- Job: the non-turning ring of a helicopter drone's swashplate. Servo rods push it up, down and over; a bearing passes that motion to the turning half inside it.
- Datum: swashplate centre, z up the mast, mm.
- Bearing: 52 outside, 7 wide, z −20 to −13, to be held both ways. A snap ring for a 52 bore is available: groove 53.2 × 1.6.
- Rods: four M4 ball studs, a quarter turn apart, pointing outward at z −16. Each seats on a face 36 from the centre, on a line 16.5 to one side of it. The balls are 7 further out.
- Anti-rotation link: M3 stud along y, seated at x 40, y −20.4, z −16.
- The turning half's underside is at z −5, and the link ends on its rim reach down to z −7 at full tilt. Neither may touch.
- Load: 300 N a rod along the mast, reversing at 16 Hz, outdoors at sea.
- Quantity: 50 a year.

The load reverses on every turn and the ring should be light, so I mill it from 7075-T6 plate. Bare, this alloy pits in salt air and cracks start at the pits, so the ring is anodised. Its thickness is a stack: a 3 mm lip under the bearing, 7 mm of bearing, 1.6 mm of snap-ring groove and 2.4 mm of land above. That makes 14 mm, from z −23 to −9, and leaves 4 mm below the turning half and 2 mm below its link ends.

The ring is 61 mm across, which keeps 3.9 mm of wall outside the groove. Four arms 10 mm wide carry the rod studs and a fifth carries the link's. A ball stands 17.4 mm out from where its arm meets the ring, so the root sees 300 × 17.4 / (10 × 14² / 6) = 16 MPa. The M4 holes stop before they reach the bearing seat. All inside corners have a 4.2 mm radius, so one 8 mm cutter does the whole outline.

The part in build123d (millimetres):

```python
"""Fixed ring."""

from collections import namedtuple
from build123d import *

UP = (Align.CENTER, Align.CENTER, Align.MIN)
Y = Vector(0, 1, 0)
Z = Vector(0, 0, 1)
PITCHES = {3: 0.5, 4: 0.7, 5: 0.8, 6: 1, 8: 1.25, 10: 1.5, 12: 1.75, 14: 1.5}  # ISO coarse threads, and the fine one of a screw plug
Bore = namedtuple("Bore", "at along d depth kind", defaults=("",))


def facing(at, z, x=None):
    return Plane(origin=at, x_dir=x, z_dir=z).location


def point(place, *xyz):
    return (place * Pos(*xyz)).position


def heading(place, *xyz):
    return point(place, *xyz) - place.position


def drilled(holes):
    tools = []
    for h in holes:
        r, core = h.d / 2, (h.d - PITCHES.get(h.d, 0)) / 2
        mouth = [(r + 0.5, -0.2), (r + 0.5, 0), (r, 0.5)] if h.kind == "seat" else [(r, -0.2)]
        foot = {"tap": [(core, h.depth), (core, h.depth + 3 * PITCHES.get(h.d, 0))], "ream blind": [(r - 0.1, h.depth), (r - 0.1, h.depth + 1.5)],
                "ream to floor": [(0.2, h.depth + 0.2 * h.d)]}.get(h.kind, [])
        line = [(0, -0.2), *mouth, (r, h.depth), *foot]
        half = Face(Wire.make_polygon([(a, 0, b) for a, b in [*line, (0, line[-1][1])]]))
        tools.append(facing(h.at, h.along) * Solid.revolve(half, 360, Axis.Z))
    add(tools, mode=Mode.SUBTRACT)


def blended(radius):
    """Gives the sketch in hand the inside corners that a cutter leaves."""
    offset(amount=radius, kind=Kind.ARC)
    offset(amount=-radius, kind=Kind.ARC)


CIRCLIPS = {"bore 40": (42.5, 1.75, 1.85, 4), "bore 52": (53.2, 1.5, 1.6, 2.3), "shaft 40": (39, 1.5, 1.6, -2.3)}  # groove, ring, slot, width: DIN 472; SB and SW, which have no lugs
MAST_LENGTH = 372  # from the side shaft's axis to the hub's centre
TUBE_FLATS = 40
TUBE_SQUARE = (136, 214)
QUARTERS = [Rot(0, 0, 90 * k) for k in range(4)]
SERVO_SIZE, SERVO_FOOT, SERVO_FACE = (44, 23, 46), 140, 42  # depth, width, length; its lower end and its output face
SERVO_OUTPUT = Vector(SERVO_FACE, (TUBE_FLATS + SERVO_SIZE[1]) / 2, SERVO_FOOT + SERVO_SIZE[2] - SERVO_SIZE[1] / 2)
SERVO_HORN, HORN_T, LINK_THREAD = 15, 6, 4
GUIDE_PIVOT = Vector(12, -TUBE_FLATS / 2, TUBE_SQUARE[1] - 8)
STUD_REACH = 7
STUD_THREAD = 6
RACE_THREAD = 3
SWASH_Z = MAST_LENGTH - 90
SWASH_BEARING = (40, 52, 7)
SWASH_BEARING_Z = -20
FIXED_RING_Z = -16
FIXED_RING_T = 14
ARM_W = 10
RING_CORNER = 4.2
PUSHROD_FOOT = SERVO_OUTPUT + Vector(1 + HORN_T + STUD_REACH, -SERVO_HORN, 0)
PUSHROD_HEAD = Vector(43, PUSHROD_FOOT.Y, SWASH_Z + FIXED_RING_Z)
SCISSOR_T = 4.8
SCISSOR_GAP = 0.1
SHOULDER_LENGTH = SCISSOR_T + 2 * SCISSOR_GAP
SCISSOR_OUT = SHOULDER_LENGTH + SCISSOR_T / 2  # from the flat that carries a scissor to its ball
GUIDE_BALL = Vector(40, GUIDE_PIVOT.Y - SCISSOR_OUT, FIXED_RING_Z)
FIXED_RING_TAPS = [*[Bore(point(q, PUSHROD_HEAD.X - STUD_REACH, PUSHROD_HEAD.Y, FIXED_RING_Z), heading(q, -1, 0, 0), LINK_THREAD, STUD_THREAD + 1.5, "tap") for q in QUARTERS],
                   Bore(GUIDE_BALL + Y * STUD_REACH, Y, RACE_THREAD, ARM_W, "tap through")]
SWASH_BEARING_TOP = SWASH_BEARING_Z + SWASH_BEARING[2]
FIXED_RING_TOP = FIXED_RING_Z + FIXED_RING_T / 2
FIXED_RING_BORES = [Bore((0, 0, FIXED_RING_TOP), -Z, 49, FIXED_RING_T), Bore((0, 0, FIXED_RING_TOP), -Z, SWASH_BEARING[1], FIXED_RING_TOP - SWASH_BEARING_Z, "seat")]


def fixed_ring_outline():
    with BuildSketch() as outline:
        Circle(30.5)
        with Locations(*[q * Pos(0, PUSHROD_HEAD.Y) for q in QUARTERS]):
            Rectangle(PUSHROD_HEAD.X - STUD_REACH, ARM_W, align=(Align.MIN, Align.CENTER))
        with Locations((0, GUIDE_BALL.Y + STUD_REACH)):
            Rectangle(GUIDE_BALL.X + 5, ARM_W, align=(Align.MIN, Align.MIN))
        blended(RING_CORNER)
    return outline.sketch


groove, _, width, _ = CIRCLIPS["bore 52"]
with BuildPart() as ring:
    extrude(Plane.XY.offset(FIXED_RING_Z) * fixed_ring_outline(), FIXED_RING_T / 2, both=True)
    drilled([*FIXED_RING_BORES, *FIXED_RING_TAPS])
    with Locations((0, 0, SWASH_BEARING_TOP)):
        Cylinder(groove / 2, width, align=UP, mode=Mode.SUBTRACT)

result = ring.part
```
